When a lifter's hand valve is pulled out, this part must drop in and hold it there, and a thumb must be able to release it. It slides fore and aft on the lower face of a 40 mm square valve body. The spool's 10 mm shank passes through it on the body's axis; pulled out by 14 mm, the spool presents a notch 6 mm in diameter and 2.65 mm wide, just below the body. Two shoulder screws, 5 mm in diameter and 2.5 mm long, stand 14.5 mm in front of and behind the axis. A spring in the body's front face, 15 mm up, pushes forward and needs 6 mm between body and catch. Behind the body, the catch must also work a roller switch as it drops in. The switch's 5 mm roller rests against the catch from behind, its centre 22 mm up and 29 mm behind the axis, and follows it forward. Above the notch the spool is 11.9 mm thick. Damp outdoor air; 600 a year.

Sliding contact in damp air calls for a material that needs no coating, so I use stainless 304. One 2 mm sheet, cut by laser and bent up at both ends, does all three jobs. At 2 mm it enters the 2.65 mm notch and slides freely in the 2.5 mm gap under the screws' heads.

The centre hole is 10.4 mm wide and lengthened to 11.1 mm. The catch moves forward 2 mm, the depth of the notch, and the hole's rear edge drops in. The spool's 11.9 mm part cannot pass the hole, so the catch also stops the pull. Two guide slots, 5.4 mm wide, allow that stroke with spare travel at each end.

The front leg is the thumb plate and takes the spring. The rear leg moves the switch's roller. It stands 4.5 mm behind the body, so after the 2 mm stroke its 2.5 mm bend radius still clears the body's edge.

The model, in CadQuery:

```python
"""Valve catch. Slides toward -y into the spool's notch; the thumb presses its front end back, and its tail works the power switch.

The spool's axis is at x = y = 0, and y points to the rear. z = 0 is the catch's underside, 2 mm below the body's lower face.
It is drawn as it stands before it drops in.
"""

import cadquery as cq

SHEET_T = 2
BEND_RATIO = 1.25
VALVE_SIZE = 40
SHANK_D = 10
NOTCH_D = 6
CATCH_SLIDE, CATCH_HOLE, CATCH_GUIDE, GUIDE_D, GUIDE_SLOT = (SHANK_D - NOTCH_D) / 2, 10.4, 14.5, 5, 5.4
CATCH_SPARE = 0.7
THUMB_X = (-12, 17)
THUMB_H = 27
THUMB_GAP = 6
TAIL_GAP = CATCH_SLIDE + BEND_RATIO * SHEET_T
TAIL_H = 29

# inner faces of the two upright ends
thumb, tail = -VALVE_SIZE / 2 - THUMB_GAP, VALVE_SIZE / 2 + TAIL_GAP
play = (GUIDE_SLOT - GUIDE_D) / 2
r_in = BEND_RATIO * SHEET_T
r_out = r_in + SHEET_T

# the section of the bent sheet: down the outside from the tail, back along the inside
catch = (
    cq.Workplane("YZ", origin=(THUMB_X[0], 0, 0))
    .moveTo(tail + SHEET_T, TAIL_H)
    .lineTo(tail + SHEET_T, r_out)
    .tangentArcPoint((-r_out, -r_out))
    .lineTo(thumb - SHEET_T + r_out, 0)
    .tangentArcPoint((-r_out, r_out))
    .lineTo(thumb - SHEET_T, THUMB_H)
    .lineTo(thumb, THUMB_H)
    .lineTo(thumb, SHEET_T + r_in)
    .tangentArcPoint((r_in, -r_in))
    .lineTo(tail - r_in, SHEET_T)
    .tangentArcPoint((r_in, r_in))
    .lineTo(tail, TAIL_H)
    .close()
    .extrude(THUMB_X[1] - THUMB_X[0])
)

spool_hole = (
    cq.Workplane("XY")
    .center(0, (SHANK_D - CATCH_HOLE - CATCH_SPARE) / 2)
    .slot2D(CATCH_SPARE + CATCH_HOLE, CATCH_HOLE, 90)
    .extrude(SHEET_T)
)
guide_slots = (
    cq.Workplane("XY")
    .pushPoints([(0, side * CATCH_GUIDE + CATCH_SLIDE / 2) for side in (1, -1)])
    .slot2D(CATCH_SLIDE + 2 * (CATCH_SPARE - play) + GUIDE_SLOT, GUIDE_SLOT, 90)
    .extrude(SHEET_T)
)

result = catch.cut(spool_hole).cut(guide_slots)
```
